An ear on a stamped lever's head is bent down square. We need the lower tool it is bent over, one this year. Positions are from the station's datum, heights from the die plate.

- Mild steel, 1.5 mm. The bend line is x 52, from y 82 to 97; the ear points toward −x. Inside radius 1.5. It springs back 1.4° or more, and must end within 1° of square.
- The wiper comes down between x 34.95 and 48.95, y 75 to 97, to 7 mm below the head's underside. At the bottom it coins the bend, which pushes it toward −x with up to an estimated 11 kN. The die's guide posts mustn't take this.
- The lever's underside lies at height 35. From y 55 it steps down 6 mm on a 30° ramp, with radii of 3 at the top and 4.5 at the foot.
- A 12 mm pilot enters at (38, 42).
- Room: x −6 to 89, y 14 to 127. An arm swings below y 14.
- The die plate has M8 threads at (70, 39) and (72, 110), for screws 35 mm long, and 8 mm dowels at (76, 84) and (62, 76), which stand 20 mm out of it.

The wiper's side thrust decides the shape. The steel reaches round behind the wiper as a heel with 0.03 mm of play, so the force closes inside one piece. This makes a slot 15.6 mm wide, from y 71 out through the rear edge.

The heel is 20.9 mm thick and 29 high. Thrust at the ear's middle, y 89.5, bends it about the slot's end: 11,000 × 18.5 / (29 × 20.9² / 6) = 96 N/mm², which is low for D2 at 58 HRC.

The ear bends over an edge of 1.5 mm radius. Below it only 0.5 mm stands upright; then the face leans back 3°. The ear can be pressed past square and spring back to it. The same radius runs on round the slot and leads the wiper onto its heel.

The top follows the lever's 6 mm step, so the head is supported while the ear is bent. The front edge at y 24 clears the swinging arm by 10 mm.

Outline, fitting holes and lean are wire cut after hardening, because 0.03 mm would not survive the quench. The radii are spark eroded.

The model, in build123d:

```python
"""Ear steel."""

import functools
import math
from build123d import *

UNDERCUT_R = 0.5
PRESS_FIT = 0.02
STRIP_T = 1.5
PITCH = 108
CLEARANCE = 0.1  # a side, 6.7% of the strip
BEND_R = 1.5
EDGE_R = 1.5  # corners of a cutting outline that give no radius of their own
CENTRE_PILOT = (38, 42)
HEEL_FIT = 0.03
BENDS = {  # station, point of the bend line that the wiper is centred on, way the flange points, degrees down, thickness and width of the wiper
    "tip": (7, (24.5, 1.5), 117, 90, 10, 35),
    "eye": (8, (37.5, -34.5), 210, 90, 16, 22),
    "finger": (8, (49.5, -55.3), 210, -90, 20, 20),
    "toe": (8, (94, -107.5), 180, 90, 25, 27),
    "ear": (9, (52, 86), 180, 90, 14, 22),
    "arm": (9, (71, -68), 90, 90, 20, 28),
    "hook": (10, (38, 111), 180, 90, 16, 28),
}
HEAD_BENDS = ("ear", "hook")  # these lie on the joggled head
WIPE_GAP = 0.05
BACK_RELIEF, ANVIL_LAND = 3, 0.5  # degrees, and the upright land above them
JOGGLE_Y = 55
JOGGLE_DROP = 6
JOGGLE_ANGLE = 30
JOGGLE_R = 3
DIE_T = 35
PLATE_Y = 228
PLATE_R = 3


def rectangle(x0, x1, y0, y1):
    return [(x0, y0), (x1, y0), (x1, y1), (x0, y1)]


def beside_bend(name, out, along=0):
    """The point that lies so far beyond a bend line, and so far along it."""
    _, (x, y), way, *_ = BENDS[name]
    c, s = math.cos(math.radians(way)), math.sin(math.radians(way))
    return (x + out * c - along * s, y + out * s + along * c)


ANVILS = dict(tip=(-20, 20), eye=(-14, 38), toe=(-19.5, 16.5), ear=(-40, 15), arm=(-17, 17), hook=(-15, 18))  # their ends, along the bend
ANVIL_RELIEFS = dict(tip=(-18, 18), eye=(-16, 12), toe=(-16, 19), ear=(-42, 11), arm=(-19, 19), hook=(-17, 14))  # and those of their back reliefs


def anvil(name):
    """The two ends of the edge that a flange is bent over."""
    return [beside_bend(name, BEND_R, along) for along in ANVILS[name]]


def heel(name):
    """The two ends of the face that backs a wiper, across from those of its anvil."""
    return [beside_bend(name, BEND_R + STRIP_T + WIPE_GAP + BENDS[name][4] + HEEL_FIT, along) for along in ANVILS[name]]


def wiper_slot(name, mouth):
    """Along the anvil from its open end (0 or 1), and back along the heel."""
    return [anvil(name)[mouth], (*anvil(name)[1 - mouth], PLATE_R), (*heel(name)[1 - mouth], PLATE_R), heel(name)[mouth]]


FORM_WINDOWS = {
    "spine": [[*[(*end, EDGE_R) for end in anvil("tip")], *heel("tip")[::-1]]],  # the tip's heel is tied to its anvil at both ends
    "hook": [rectangle(46, 53, 77, 100)],  # the bent ear hangs in it
}
FORM_BLOCKS = {  # stations, outline, M8 screws, 8 mm dowels, bends that it is the anvil of
    "joggle": ([6], [(14, 24), (55, 24, 6), (55, -45), (104, -45), (104, 126), (14, 126)], [(78, -25), (28, 88)], [(78, 15), (90, 114)], []),
    "head": ([7, 8], [(14, 31), (50, 31, PLATE_R), (54, 24), (104, 24), (104, 126), (14, 126)], [(62, 38), (28, 88)], [(93, 35), (90, 114)], []),
    "spine": ([7], [(59, 12, PLATE_R), (49, 30, PLATE_R), (22, 30), (-12, 13), (62, -124), (126, -124), (120, 12)],
              [(50, -20), (84, -106)], [(100, -5), (110, -70)], ["tip"]),
    "ear": ([9], [(14, 24), (88, 24), (88, 126), *wiper_slot("ear", 0), (14, 126)],
            [(70, 39), (72, 110)], [(76, 84), (62, 76)], ["ear"]),
    "hook": ([10], [(22, 24), (88, 24), (88, 126), *wiper_slot("hook", 0), (-2, 126), (-2, 80), (22, 56)],
             [(70, 39), (72, 110)], [(76, 84), (62, 76)], ["hook"]),
    "arm": ([9], [*anvil("arm"), (54, -124), (88, -124)], [(71, -97)], [(71, -80), (71, -114)], ["arm"]),
}
METRIC = {4: (0.7, 4.5, 7, 3, 8), 5: (0.8, 5.5, 8.5, 4, 10), 6: (1, 6.6, 10, 5, 11), 8: (1.25, 9, 13, 6, 15),
          10: (1.5, 11, 16, 8, 18), 12: (1.75, 13.5, 18, 10, 20), 20: (2.5, 22, 30, 17, 33)}
SINK = 2  # heads lie so far under the face
SEAT_R = 0.75
FORM_SCREW_DEPTH = 8 + SINK + JOGGLE_DROP
BASE = (Align.CENTER, Align.CENTER, Align.MIN)


def inside(point, outline):
    x, y = point[:2]
    sides = zip(outline, outline[1:] + outline[:1])
    return sum((a[1] > y) != (b[1] > y) and x < a[0] + (y - a[1]) * (b[0] - a[0]) / (b[1] - a[1]) for a, b in sides) % 2 == 1


@functools.cache
def rounded(corners, radius, grow):
    with BuildSketch(mode=Mode.PRIVATE) as sketch:
        turning = sum(a[0] * b[1] - a[1] * b[0] for a, b in zip(corners, corners[1:] + corners[:1]))
        Polygon(*[c[:2] for c in corners[::1 if turning > 0 else -1]], align=None)
        radii = [(*c, radius)[2] for c in corners]
        for r in sorted(set(radii) - {0}):
            fillet([sketch.vertices().sort_by_distance((*c[:2], 0))[0] for c, own in zip(corners, radii) if own == r], r)
        if grow:
            offset(amount=grow)
    return sketch.sketch


def profile(corners, radius=0, grow=0):
    """The face inside corners (x, y) or (x, y, radius), widened by grow a side."""
    return rounded(tuple(corners), radius, grow)


def windows(outlines, grow, z0, z1, radius=EDGE_R):
    if outlines:
        extrude([Pos(0, 0, z0) * profile(o, radius, grow).face() for o in outlines], z1 - z0, dir=(0, 0, 1), mode=Mode.SUBTRACT)


def bores(places, d, z0, z1):
    if places:
        with Locations(*[(x, y, min(z0, z1)) for x, y in places]):
            Cylinder(d / 2, abs(z1 - z0), align=BASE, mode=Mode.SUBTRACT)


def sunk(places, section):
    """Holes of a section in (radius, z)."""
    if places:
        hole = revolve(Plane.XZ * profile(section), Axis.Z, mode=Mode.PRIVATE)
        with Locations(*places):
            add(hole, mode=Mode.SUBTRACT)


def seats(places, d, face, floor):
    sunk(places, [(0, face), (d / 2, face), (d / 2, floor, SEAT_R), (0, floor)])


def joggle_waste(level, upper, shift=0):
    """What the joggle takes, in y and z, from a lower steel whose face is at level, or from an upper one."""
    first, second = (JOGGLE_R + STRIP_T, JOGGLE_R) if upper else (JOGGLE_R, JOGGLE_R + STRIP_T)
    y0 = JOGGLE_Y + shift + first * math.tan(math.radians(JOGGLE_ANGLE / 2))
    y1 = y0 + JOGGLE_DROP / math.tan(math.radians(JOGGLE_ANGLE))
    far = level + (-DIE_T if upper else DIE_T)
    return [(-PLATE_Y, level), (y0, level, first), (y1, level - JOGGLE_DROP, second), (PLATE_Y, level - JOGGLE_DROP), (PLATE_Y, far), (-PLATE_Y, far)]


def cut_along_x(section):
    extrude(Plane.YZ * profile(section), 2 * PITCH, both=True, mode=Mode.SUBTRACT)


def anvil_top(name):
    return DIE_T - JOGGLE_DROP * (name in HEAD_BENDS)


def back_relief(name):
    """The leaning plane at the foot of an anvil's land, and the window that is cut square through it."""
    place = Pos(*beside_bend(name, BEND_R), anvil_top(name) - BEND_R - ANVIL_LAND) * Rot(0, 0, BENDS[name][2]) * Rot(0, BACK_RELIEF, 0)
    return Plane(place), rectangle(0, 2 * BEND_R, *ANVIL_RELIEFS[name])


def shape_anvils(part, names):
    """An anvil's radius runs on round its slot, and is the lead-in of the heel."""
    for name in names:
        plane, window = back_relief(name)
        fillet(part.edges().sort_by_distance((*beside_bend(name, BEND_R), anvil_top(name)))[0], BEND_R)
        extrude(plane * profile(window, UNDERCUT_R), DIE_T, both=True, mode=Mode.SUBTRACT)


name = "ear"

_, outline, screws, dowels, bends = FORM_BLOCKS[name]
with BuildPart() as block:
    extrude(profile(outline), DIE_T)
    if inside(CENTRE_PILOT, outline):
        cut_along_x(joggle_waste(DIE_T, upper=False))
        bores([CENTRE_PILOT], 12 + 2 * CLEARANCE, 0, DIE_T)
    windows(FORM_WINDOWS.get(name), 0, 0, DIE_T, PLATE_R)
    shape_anvils(block, bends)
    bores(screws, METRIC[8][1], 0, DIE_T)
    seats(screws, METRIC[8][4], DIE_T, DIE_T - FORM_SCREW_DEPTH)
    bores(dowels, 8 + PRESS_FIT, 0, DIE_T)

result = block.part
```
